Beside an autoclave's door, a column holds everything the user reads or presses. Measured from the cabinet's right side and the bench, these are a 40 mm gauge with an M12 stem at 66 and 440 mm, a display with 71 × 54 mm glass and four screws 86 × 52 mm apart at 68 and 350, a flat 55 mm keypad with a tail at 66 and 217, and a printer 76 mm square with two screws 96 mm apart, one above the other, at 74 and 114, behind a 104 mm wide flap on 3 mm pins at height 50, 46.5 mm ahead of the front plate. Four spacers with thread-forming studs, 33 and 97 mm from the right side, end 25 mm ahead of that plate at height 56 and 45 mm ahead at height 515; the door's cover ends 139 mm from the right side, and its crowned face and raised band must run on across the column, which is wiped daily, shows no screws and is made 400 times a year.

Four devices at different depths behind one curved face call for a moulding. I use PC-ABS in a V0 grade, since powered devices sit in it.

The wall is 3 mm in the main and follows the deep recesses, so the gauge's cup, the display's bevel and the printer's pocket are dents in one skin and not solid blocks that would sink. It thins to 2 mm under the keypad and at the display's steepest bevel. The slope of the gauge's dish comes out 4.2 mm thick and could show a sink mark; before the mould is cut, the back of that slope should come in by 1.4 mm on the radius, which makes it 3 mm. The column is 131 mm wide, which leaves 8 mm to the door's cover.

The gauge's cup has a 12.5 mm hole for the stem. The keypad gets a flat seat 1 mm below the curved band, with a slot for its tail. The pocket is 106 mm wide and its floor lies 37 mm ahead of the front plate.

The column is held from behind, by four posts on the spacers. As the spacers come most of the way, the posts are only 9 to 14 mm long. The sides have 1 degree of draft and the pocket 0.6. The flap's pin holes run across the mould's pull, so they are drilled afterwards, at 2.9 mm for a tight fit.

CAD program (FreeCAD, mm):

```python
"""Column. x runs from the cabinet's left side (its right side is at WIDTH), y backward from the front plate's face, z up from the bench."""

import math

import FreeCAD as App
import Part
from FreeCAD import Vector

WIDTH = 719
UNDER = 40
MID_Z, FRONT_TOP, BULGE, PLAN_R, SIDE_R = 289, 538, 83, 4300, 1950
BAND_STEP, BAND_HALF, BAND_R, BAND_X = 6, 140, 6800, -30
SHELL_T = 3
COLUMN_X = 588
CORNER_R = 3
INSIDE_R = SHELL_T / 2
GAUGE, KEYPAD, KEYPAD_D = (653, 440), (653, 217), 55
GAUGE_SEAT = -58
GAUGE_FLOOR = -34
DISPLAY, DISPLAY_W, DISPLAY_H, DISPLAY_Y, DISPLAY_SEAT = (651, 350), 74, 57, -68, -57
DISPLAY_SCREWS = [(dx, dz) for dx in (-43, 43) for dz in (-26, 26)]
SPACERS = {56: 25, 515: 45}  # height: length of the spacers behind the column
COLUMN_SCREWS = [(x, z) for z in SPACERS for x in (622, 686)]
POCKET_X0, POCKET_X1, POCKET_TOP, POCKET_FLOOR = 600, 706, 174, -37
FLAP_Y = -46.5
FLAP_Z = 50
PRINTER, PRINTER_SIDE, PRINTER_SCREW_DZ = (645, 114), 76, 48


def rod(d, a, b):
    way = Vector(*b) - Vector(*a)
    return Part.makeCylinder(d / 2, way.Length, Vector(*a), way)


def outline(*corners):
    """A wire from corners (x, y) or (x, y, radius)."""
    points = [Vector(c[0], c[1], 0) for c in corners]
    radii = [c[2] if len(c) == 3 else 0 for c in corners]
    turns = []
    for i, (p, r) in enumerate(zip(points, radii)):
        a = (points[i - 1] - p).normalize()
        b = (points[(i + 1) % len(points)] - p).normalize()
        half = a.getAngle(b) / 2
        reach = r / math.tan(half)
        middle = p + (a + b).normalize() * (r / math.sin(half) - r)
        turns.append((p + a * reach, middle, p + b * reach))
    edges = []
    for i, (start, middle, end) in enumerate(turns):
        edges.append(Part.LineSegment(turns[i - 1][2], start).toShape())
        if radii[i]:
            edges.append(Part.Arc(start, middle, end).toShape())
    return Part.Wire(edges)


def patch(x0, x1, z0, z1, r):
    return outline((x0, z0, r), (x1, z0, r), (x1, z1, r), (x0, z1, r))


def drafted(x0, x1, z0, z1, r, y0, y1, draft):
    """A patch in (x, z), full size at y0, that narrows toward y1."""
    n = abs(y1 - y0) * math.tan(math.radians(draft))
    wide = patch(x0, x1, z0, z1, r).translated(Vector(0, 0, -y0))
    narrow = patch(x0 + n, x1 - n, z0 + n, z1 - n, r - n if r else 0).translated(Vector(0, 0, -y1))
    return Part.makeLoft([wide, narrow], True, True).rotated(Vector(0, 0, 0), Vector(1, 0, 0), 90)


def bores(d, axis, spots, start, end):
    """Holes along one axis, at spots given in the two other coordinates."""
    return [rod(d, (*s[:axis], start, *s[axis:]), (*s[:axis], end, *s[axis:])) for s in spots]


def crown(inset):
    """All that lies behind the front face, which is curved both ways."""
    x = WIDTH / 2
    apex, sag = inset - BULGE, MID_Z ** 2 / (2 * SIDE_R)
    low, high = Vector(x, apex + sag, 0), Vector(x, apex + sag, 2 * MID_Z)
    front = Part.BezierCurve()
    front.setPoles([low, Vector(x, apex - sag, MID_Z), high])
    back = Part.makePolygon([high, Vector(x, 40, 2 * MID_Z), Vector(x, 40, 0), low])
    face = Part.Face(Part.Wire([front.toShape()] + back.Edges))
    centre = Vector(x, PLAN_R - BULGE, 0)
    return face.rotated(centre, Vector(0, 0, 1), -6).revolve(centre, Vector(0, 0, 1), 12)


def band(inset):
    angles = [(x - BAND_X) / BAND_R for x in (-20, WIDTH / 2, WIDTH + 20)]
    sections = []
    for y in (-55, -100):
        r = BAND_R - inset - (-55 - y) * math.tan(math.radians(5))
        upper, lower = [
            [Vector(BAND_X + r * math.sin(a), y, MID_Z + side * (BAND_HALF - BAND_R + r * math.cos(a))) for a in angles]
            for side in (1, -1)
        ]
        sections.append(Part.Wire([
            Part.Arc(upper[0], upper[1], upper[2]).toShape(),
            Part.LineSegment(upper[2], lower[2]).toShape(),
            Part.Arc(lower[2], lower[1], lower[0]).toShape(),
            Part.LineSegment(lower[0], upper[0]).toShape(),
        ]))
    return crown(inset - BAND_STEP).common(Part.makeLoft(sections, True, True))


def front_body(form, inset):
    """The solid form of the column, so far inside its skin; one wall inside, it is the hollow, whose corners are round."""
    body = crown(inset).fuse(band(inset)).removeSplitter().common(form).removeSplitter()
    if inset == SHELL_T:
        def at_foot(e):
            """Whether the edge is an inner corner, where the band rises from the crown."""
            c = e.CenterOfMass
            return e.BoundBox.XLength > 100 and abs(c.z - MID_Z) < 150 and c.y > inset - 73

        body = body.makeFillet(INSIDE_R, [e for e in body.Edges if e.CenterOfMass.y < -45 and not at_foot(e)])
    return body


def boss(x, z, y, d):
    return Part.makeCone(d / 2, d / 2 + (y + 100) * 0.009, y + 100, Vector(x, y, z), Vector(0, -1, 0))


def keypad_seat():
    """The keypad's seat, 1 below the band's face: its centre and the way it looks."""
    way = Vector((KEYPAD[0] - WIDTH / 2) / PLAN_R, -1, (KEYPAD[1] - MID_Z) / SIDE_R)
    y = 1 - BULGE - BAND_STEP + (KEYPAD[0] - WIDTH / 2) * way.x / 2 + (KEYPAD[1] - MID_Z) * way.z / 2
    return Vector(KEYPAD[0], y, KEYPAD[1]), way


def column_body(inset):
    g, w, h = inset, DISPLAY_W / 2, DISPLAY_H / 2
    # the gauge's dish and cup
    gauge = Vector(GAUGE[0], 0, GAUGE[1])
    profile = outline((0, GAUGE_FLOOR + g), (20.3 + g, GAUGE_FLOOR + g, INSIDE_R + g), (20.6 + g, GAUGE_SEAT + g), (22 + g, GAUGE_SEAT + g), (35 + g, -78 + g), (0, -78 + g))
    dish = Part.Face(profile).translated(gauge).revolve(gauge, Vector(0, 1, 0), 360)
    # the display's bevelled recess
    sections = []
    for y, corners in ((DISPLAY_Y, [(w, h), (w, h), (w, h), (w, h)]), (DISPLAY_Y - 16, [(w + 9, h + 32), (w + 6, h + 17), (w + 4, h + 3), (w + 6, h + 8)])):
        points = [
            Vector(DISPLAY[0] + sx * (x + g / 2), y + g, DISPLAY[1] + sz * (z + g / 2))
            for (x, z), (sx, sz) in zip(corners, ((-1, -1), (1, -1), (1, 1), (-1, 1)))
        ]
        sections.append(Part.makePolygon(points + points[:1]))
    bevel = Part.makeLoft(sections, True, True)
    pocket = drafted(POCKET_X0 - g, POCKET_X1 + g, 0, POCKET_TOP + g, 0, -74, POCKET_FLOOR + g, 0.6)

    form = drafted(COLUMN_X + g, WIDTH - g, UNDER + g, FRONT_TOP - g, CORNER_R, 0, -100, 1)
    body = front_body(form, inset).cut([dish, bevel, pocket]).removeSplitter()

    def on(recess):
        found = []
        for e in body.Edges:
            middle = e.valueAt((e.FirstParameter + e.LastParameter) / 2)
            if recess.distToShape(Part.Vertex(middle))[0] < 0.01:
                found.append(e)
        return found

    if inset == SHELL_T:
        # the dish's rim, without the seam of its cone
        rim = [e for e in on(dish) if e.CenterOfMass.y < GAUGE_SEAT and e.BoundBox.ZLength > 1]
        body = body.makeFillet(INSIDE_R, on(pocket) + on(bevel) + rim)
    elif inset == 0:
        # the pocket's inner corners all reach its floor; those at the underside stay sharp
        inner = [e for e in on(pocket) if e.BoundBox.YMax > POCKET_FLOOR - 1 and e.CenterOfMass.z > UNDER + 5]
        body = body.makeFillet(INSIDE_R, inner)
    return body


FLAP_PIN = 2.9


def column_moulding():
    printer_screws = [(PRINTER[0], PRINTER[1] + side * PRINTER_SCREW_DZ) for side in (-1, 1)]
    display_screws = [(DISPLAY[0] + dx, DISPLAY[1] + dz) for dx, dz in DISPLAY_SCREWS]
    bosses = [boss(x, z, -SPACERS[z], 8.4) for x, z in COLUMN_SCREWS]
    bosses += [boss(x, z, DISPLAY_SEAT, 6) for x, z in display_screws]
    bosses += [boss(x, z, POCKET_FLOOR + 10, 6) for x, z in printer_screws]
    inside = Part.makeCompound(bosses).common(column_body(SHELL_T / 2))

    body = column_body(0).cut(column_body(SHELL_T))
    body = body.fuse(inside).removeSplitter()
    pilots = [Part.makeCone(1.75, 1.55, 20, Vector(x, -SPACERS[z], z), Vector(0, -1, 0)) for x, z in COLUMN_SCREWS]
    body = body.cut(Part.makeCompound(pilots).common(column_body(SHELL_T - 0.6)))
    body = body.cut(bores(2.3, 1, display_screws, DISPLAY_SEAT, DISPLAY_SEAT - 8.6) + bores(2.3, 1, printer_screws, POCKET_FLOOR, POCKET_FLOOR + 10))
    body = body.cut(bores(12.5, 1, [GAUGE], GAUGE_FLOOR, 0))
    for (x, z), w, h in ((DISPLAY, DISPLAY_W - 2, DISPLAY_H - 2), (PRINTER, PRINTER_SIDE + 1, PRINTER_SIDE + 1), (KEYPAD, 14, 4)):
        body = body.cut(Part.makeBox(w, 100, h, Vector(x - w / 2, -100, z - h / 2)))
    seat, way = keypad_seat()
    body = body.cut(Part.makeCone(KEYPAD_D / 2 + 0.2, KEYPAD_D / 2 + 0.7, 4, seat, way))
    return body.removeSplitter()


result = column_moulding().cut(bores(FLAP_PIN, 0, [(FLAP_Y, FLAP_Z)], 0, WIDTH))  # pivots drilled from outside
result = result.removeSplitter()
Part.show(result)
```
